A handcuff case is a sandwich: a 2.5 mm plate, a 4.3 mm spacer and another 2.5 mm plate. Four fasteners hold it shut for good, so a pair of cuffs takes eight, or 400,000 a year.

The holes are 2.6 mm in the plates and 2.7 mm in the spacer, in line. The layers are dropped one by one over the standing fasteners, which must locate them; closing is then from one side only. The plates are already hardened and plated.

The chain's pull of 2,200 N enters the plates and the spacer between two of the fasteners, which pass the spacer's share to both plates. Outside, the ends may stand up to 1.5 mm proud. They must not catch skin or clothing, nor give a tool anything to turn. Expect rain and sweat.

Nothing here should ever be undone, so it is a solid rivet. The 2.5 mm shank is a close fit in the plates and pilots each layer during stacking.

If two rivets take the whole pull, it crosses four shear faces: 2,200 / (4 × 4.91) = 112 MPa. Soft 23MnB4 carries that and can still be spun over, so the rivet is cold headed and barrel plated but not hardened.

The shape shown is the set rivet. It has a 9.3 mm grip and a dome at each end, 4 mm across and 1.2 mm high. The first dome is headed and the second is spun from the tail. Each bears on a ring about 0.7 mm wide round its hole. The domes are smooth and have no slot or flats.

CAD program (OpenSCAD, mm):

```openscad
// Case rivet.

$fn = 96;

PLATE_T = 2.5;
SPACER_T = 4.3;
HEAD_H = 1.2;
STACK = SPACER_T + 2 * PLATE_T;
RIVET_D = 2.5;
RIVET_HEAD = 4;

DOME_STEPS = 24;

// Arc of a domed head that stands on z, from the axis to the rim; a negative height hangs it below.
function dome_arc(across, height, z) =
    let (
        r = across / 2,
        radius = (r * r + height * height) / (2 * height),
        angle = asin(r / radius)
    )
    [for (i = [0:DOME_STEPS])
        let (a = angle * i / DOME_STEPS)
        [radius * sin(a), z + height - radius * (1 - cos(a))]];

function reversed(points) = [for (i = [len(points) - 1:-1:0]) points[i]];

rotate_extrude()
    polygon(concat(
        dome_arc(RIVET_HEAD, -HEAD_H, 0),
        [[RIVET_D / 2, 0], [RIVET_D / 2, STACK]],
        reversed(dome_arc(RIVET_HEAD, HEAD_H, STACK))
    ));
```
